Each of the rover's two tracks is driven by a chain sprocket on a short shaft, with a spur gear on its outer end. Four shafts a year.

Datum is the sprocket's middle, z along the shaft toward the gear. The sprocket's hub is 40 mm long. Ball bearings with 20 mm bores lie from 40 to 52 mm on both sides, and the gear from 60 to 96 mm, with its teeth on the first 14 mm. Sleeves fill the gaps. The whole row, from -52 to 96 mm, must be clamped endwise. Hubs have 20 mm bores and keyways for 6 × 6 mm keys: 36 mm long in the sprocket, 32 mm in the gear.

Torque is 35 N·m rated and 70 N·m peak. At the peak the chain pulls 1.28 kN, and the gear pushes with 1.7 kN. The shaft reverses often.

With one 20 mm diameter throughout, everything slides on from the ends, and the sleeves do the work of shoulders. The shaft is turned from 42CrMo4 and blackened.

It runs from -51.5 to 95.5 mm, half a millimetre short of the row at each end. The M6 end screws therefore clamp the parts and not the shaft's own faces.

The keyseats are 3.5 mm deep, with closed ends that hold the keys in place. They leave a 16.5 mm circle, which 70 N·m loads with 79 MPa in torsion. The shorter key has 26 mm of straight flank: 7,000 N / (26 × 2.5) = 108 MPa at the peak.

The gear overhangs its bearing by 21 mm from middle to middle. 1,700 × 21 = 36 N·m bends the shaft with 45 MPa there, where no keyseat weakens it. The sprocket's keyseat is loaded harder. Between bearings 92 mm apart, the chain bends the shaft with 1,280 × 92 / 4 = 29 N·m, and half of the gear's 36 N·m reaches the same place. If both act the same way, 47 N·m loads the 16.5 mm circle with 107 MPa, or 174 MPa together with the torsion. Quenched and tempered 42CrMo4 yields at 750 MPa. But the bending reverses with every turn, so fatigue decides. On the full 20 mm, to which the notch factors of keyseats apply, bending is 60 MPa and torsion 45 MPa. Factors of 3 and 1.8 make that 180 and 81 MPa, or 228 MPa together. The same steel, 1,000 MPa strong and with a turned surface, endures about 300 MPa. The seats are cut slightly under 6 mm, so the keys stay tight when the drive reverses.

The part in build123d (millimetres):

```python
"""Pulley shaft. Half a millimetre short at each end, so that its two end screws clamp bearings, spacers, sprocket and gear in one stack."""

from collections import namedtuple
from build123d import *

FORE, AFT, LEFT, RIGHT, UP, DOWN = map(Vector, ((1, 0, 0), (-1, 0, 0), (0, 1, 0), (0, -1, 0), (0, 0, 1), (0, 0, -1)))
UNDER = (Align.CENTER, Align.CENTER, Align.MAX)
TAP_DRILL = {3: 2.5, 4: 3.3, 5: 4.2, 6: 5, 8: 6.8, 10: 8.5, 16: 14.5}
LEAD_IN = 0.5
KEY_GRIP = 0.02
PULLEY_BEARING = (20, 42, 12)
LINK_TUBE = (80, 60, 5)
GEAR_W = 14
GEAR_Y = 60
GEAR_HUB = 22
PULLEY_KEY, GEAR_KEY = (6, 6, 36, 3.5), (6, 6, 32, 3.5)  # DIN 6885 A: 54 MPa on the flank at the rated 35 N m, 108 at the peak
Holes = namedtuple("Holes", "points way d depth kind thread")
DRILLED = []
TURNED = []


def holes(points, way, d, depth, kind="drill", thread=None):
    """Holes whose mouths look along way. kind: drill, flat (a counterbore), ream, bore, sink or tap; a blind tap has a thread shorter than its hole."""
    DRILLED.append(Holes([Vector(p) for p in points], way, d, depth, kind, thread or depth))
    with Locations(*[Plane(p, z_dir=way) for p in points]):
        if kind == "sink":
            Cone(d / 2 - depth, d / 2, depth, align=UNDER, mode=Mode.SUBTRACT)
        else:
            Cylinder(d / 2, thread or depth, align=UNDER, mode=Mode.SUBTRACT)
        if kind in ("ream", "bore"):
            Cone(d / 2, d / 2 + LEAD_IN, LEAD_IN, align=UNDER, mode=Mode.SUBTRACT)
        if kind == "tap" and thread and thread < depth:
            Cylinder(TAP_DRILL[d] / 2, depth, align=UNDER, mode=Mode.SUBTRACT)


def outline(points, radius=0, plane=Plane.XY):
    """A sketch through the points, with its corners rounded."""
    with BuildSketch(plane) as sketch:
        Polygon(*(points if sum(a[0] * b[1] - a[1] * b[0] for a, b in zip(points, [*points[1:], points[0]])) > 0 else points[::-1]), align=None)
        if radius:
            fillet(sketch.vertices(), radius)
    return sketch.sketch


def turned(points):
    """Revolves a half section, given as (diameter, z), about Z."""
    TURNED.append(points)
    return revolve(outline([(d / 2, z) for d, z in points], plane=Plane.XZ), Axis.Z)


def keyway(key, shaft_d, z):
    """A closed keyseat on the +X side of a shaft along Z."""
    width, _, length, depth = key
    with BuildSketch(Plane((shaft_d / 2 - depth, 0, z), x_dir=UP, z_dir=FORE)) as seat:
        SlotOverall(length, width - KEY_GRIP)
    extrude(seat.sketch, depth, mode=Mode.SUBTRACT)


LINK_W, LINK_H, LINK_WALL = LINK_TUBE
GEAR_BORE, GEAR_L = PULLEY_BEARING[0], GEAR_W + GEAR_HUB
GEAR_KEY_AT = (GEAR_L - 0.5) / 2 - 0.5

d, end, tip = GEAR_BORE, LINK_W / 2 + PULLEY_BEARING[2] - 0.5, GEAR_Y + GEAR_L - 0.5
with BuildPart() as piece:
    turned([(0, -end), (d - 1, -end), (d, 0.5 - end), (d, tip - 0.5), (d - 1, tip), (0, tip)])
    holes([(0, 0, tip)], UP, 6, 17, "tap", 13)
    holes([(0, 0, -end)], DOWN, 6, 17, "tap", 13)
    keyway(PULLEY_KEY, d, 0)
    keyway(GEAR_KEY, d, GEAR_Y + GEAR_KEY_AT)

result = piece.part
```
